- Joins an electric motor to a gearbox's rear cover and carries the input shaft's bearings and seal.
- Datum: motor face and shaft axis; distances run toward the gearbox.
- Motor: 200 mm flange, 130 j6 spigot, four M10 on 165 mm at 45°; 20 kg, centred 150 mm behind the face.
- Cover: gasketed face at 36.2 mm, 82 H6 bore 23 mm deep, four M6 threads on 96 mm at 45°.
- Two bearings 40 x 68 x 15, at 18 to 33 and 55 to 70 mm. A 1 mm shim goes ahead of the front one.
- Seal 40 x 62 x 7, renewable from the motor side.
- The shaft's pinion slides 22 mm into mesh as the adapter goes on, and must be centred first.
- Bearing load up to 2.3 kN, thrust 0.34 kN.
- Oil inside, dust and splashes outside. Yearly need: 3,000.

Motor recess, bearing bore and pilot must share one axis, so I put them all in one iron casting and turn them.

The pilot is 28 mm long and 81.98 mm across. After the gasket and the bore's lead-in, it centres the adapter over the last 26 mm of travel. That exceeds the 22 mm of tooth overlap, so the pinion is centred before it meets its mate.

Both bearings share one 68 mm bore, with a shoulder at 18 mm and a circlip groove beyond the shim. The sleeve round the front one is 6 to 7 mm thick. The seal seat opens into the motor recess, so the seal comes out once the motor is off.

The M6 screws go in through the recess, in 11 mm counterbores that leave 13 mm under the heads. A 112 mm neck with a rib above and below carries the motor's weight to the cover. The motor flange is 12 mm thick.

CAD program (OpenSCAD, mm):

```openscad
// Motor adapter.

$fn = 192;

MOTOR_Z = -211;
MOTOR_D = 200;
MOTOR_T = 12;
MOTOR_PCD = 165;
MOTOR_HOLE = 11;
RECESS_D = 130.034;
RECESS_H = 4.5;
PINION_1_WIDTH = 24;
MESH_1_Z = -116;
B6008_D = 68;
INPUT_SEAL_D = 62;
SEAL_DEPTH = 8;
SEAL_STOP = 2.5;
INPUT_SHIM_WIDTH = 1;
BORE_CLIP_GROOVE = 71;
BORE_CLIP_SLOT = 2.65;
BORE_CLIP_T = 2.5;
CLEARANCE_6 = 6.6;
JOINT_Z = -137;
BLEND = 3;
GASKET_T = 0.4;
COVER_H = 37;
COVER_Z = JOINT_Z - GASKET_T;
ADAPTER_Z = COVER_Z - COVER_H - GASKET_T;
NECK_D = 112;
NECK_H = ADAPTER_Z - MOTOR_Z;
RING_D = 132;
RING_H = 15;
NECK_RIB_T = 8;
NECK_DRAFT = 2;
PILOT_D = 82;
SLEEVE_H = 78;
SEAT_H = 18;
ADAPTER_PCD = 96;
ADAPTER_GRIP = 13;
GUIDE_L = 28;
PILOT_PLAY = 0.02;  // the pilot, g6, is centred before the teeth meet
INPUT_Z = MESH_1_Z - PINION_1_WIDTH / 2;
NOSE_L = 13;
END_PLAY = 0.2;
CLIP_H = INPUT_Z - NOSE_L - MOTOR_Z + INPUT_SHIM_WIDTH + END_PLAY;
GROOVE_H = CLIP_H + BORE_CLIP_T - BORE_CLIP_SLOT;

ARC_STEPS = 8;
eps = 0.1;


// Four places at 45 degrees on a pitch circle.
module places(pcd) {
    for (a = [45:90:359]) rotate(a) translate([pcd / 2, 0, 0]) children();
}

// One diameter of a turned outline. Outlines are [radius, z, corner]: a corner over 0 is a radius, under 0 a chamfer.
function step(d, start, end, lead = 1, root = 0.8) =
    [[d / 2, start, -lead], [d / 2, end, root]];

// A lip seal's bore with its lead-in and its stop.
function seal_seat(d, face) =
    let (floor_z = face + SEAL_DEPTH)
    [[d / 2 + 0.35, face, 0], each step(d, face + 1, floor_z, 0, 0.5), [d / 2 - SEAL_STOP, floor_z, 0]];

function reversed(list) = [for (i = [len(list) - 1:-1:0]) list[i]];

function unit(v) = v / norm(v);

// The points of one square corner p between its neighbours a and b.
function corner_points(a, p, b, size) =
    let (u = unit(a - p), v = unit(b - p))
    size == 0 ? [p]
    : size < 0 ? [p - size * u, p - size * v]
    : [for (i = [0:ARC_STEPS])
        let (t = 90 * i / ARC_STEPS)
        p + size * (u * (1 - sin(t)) + v * (1 - cos(t)))];

SLEEVE = [
    each step(PILOT_D - 2, SLEEVE_H, NECK_H + GUIDE_L + 3, root = 0),
    each step(PILOT_D - PILOT_PLAY, NECK_H + GUIDE_L, NECK_H, 0, 0.5)
];
SLEEVE_BORE = [
    each step(B6008_D, SLEEVE_H, SEAT_H, 0.8, 0.5),
    [INPUT_SEAL_D / 2 - SEAL_STOP, SEAT_H, -0.3]
];
RECESS = [
    each step(RECESS_D, 0, RECESS_H, 0.5, 0.5),
    each seal_seat(INPUT_SEAL_D, RECESS_H)
];

// A closed outline revolved about Z.
module turned(outline) {
    n = len(outline);
    function at(i) = [outline[i % n][0], outline[i % n][1]];
    rotate_extrude()
        polygon([for (i = [0:n - 1]) each corner_points(at(i + n - 1), at(i), at(i + 1), outline[i][2])]);
}

// The neck's drafted wall and the fillet at its foot, as [offset from the section, z].
NECK_ROOT = BLEND - 0.5;
NECK_REACH = NECK_ROOT * (1 - sin(NECK_DRAFT)) / cos(NECK_DRAFT);
FLANK = [
    [NECK_REACH, RING_H - 2 * eps],
    for (i = [0:ARC_STEPS])
        let (a = (90 - NECK_DRAFT) * i / ARC_STEPS)
        [NECK_REACH - NECK_ROOT * sin(a), RING_H + NECK_ROOT * (1 - cos(a))],
    [-(NECK_H + 2 * eps - RING_H) * tan(NECK_DRAFT), NECK_H + 2 * eps]
];

// A round boss with the neck's flank; way = -1 makes the hollow of an inner corner.
module flanked(r, way = 1) {
    rotate_extrude()
        polygon([
            [0, FLANK[0][1]],
            for (p = FLANK) [r + way * p[0], p[1]],
            [0, FLANK[len(FLANK) - 1][1]]
        ]);
}

// The cast neck with a rib above and below, on the back of the motor flange.
module adapter_neck() {
    neck_r = NECK_D / 2 + 0.7;
    rib_r = NECK_RIB_T / 2;
    rib_y = (RING_D - 2) / 2 - rib_r;
    blend_x = rib_r + BLEND;
    blend_y = sqrt(pow(neck_r + BLEND, 2) - pow(blend_x, 2));

    flanked(neck_r);

    // ribs
    rotate([90, 0, 0])
        linear_extrude(2 * rib_y, center = true)
            polygon([
                for (p = FLANK) [rib_r + p[0], p[1]],
                for (p = reversed(FLANK)) [-rib_r - p[0], p[1]]
            ]);
    for (y = [-rib_y, rib_y]) translate([0, y, 0]) flanked(rib_r);

    // blends between the neck and the ribs
    for (a = [0, 180]) rotate(a)
        difference() {
            translate([0, 0, RING_H - eps])
                linear_extrude(NECK_H - RING_H + 2 * eps)
                    polygon([[0, 0], [blend_x, blend_y], [-blend_x, blend_y]]);
            for (x = [-blend_x, blend_x])
                translate([x, blend_y, 0]) flanked(BLEND, -1);
        }
}

difference() {
    union() {
        turned([
            each reversed(RECESS),
            [MOTOR_D / 2, 0, -1],
            [MOTOR_D / 2, MOTOR_T, -1.5],
            [RING_D / 2, MOTOR_T, 0.8],
            [RING_D / 2, RING_H, 0],
            [ADAPTER_PCD / 2, RING_H, 0],
            [ADAPTER_PCD / 2, NECK_H, 0],
            each reversed(SLEEVE),
            each SLEEVE_BORE
        ]);
        intersection() {
            adapter_neck();
            turned([
                [PILOT_D / 2, RING_H - eps, 0],
                [RING_D / 2, RING_H - eps, 0],
                [RING_D / 2, NECK_H, 0],
                [PILOT_D / 2, NECK_H, 0]
            ]);
        }
    }

    translate([0, 0, GROOVE_H])
        cylinder(d = BORE_CLIP_GROOVE, h = BORE_CLIP_SLOT);

    places(MOTOR_PCD)
        translate([0, 0, -eps]) cylinder(d = MOTOR_HOLE, h = MOTOR_T + 2 * eps);

    places(ADAPTER_PCD) translate([0, 0, -eps]) {
        cylinder(d = CLEARANCE_6, h = NECK_H + 2 * eps);
        cylinder(d = MOTOR_HOLE, h = NECK_H - ADAPTER_GRIP + eps);
    }
}
```
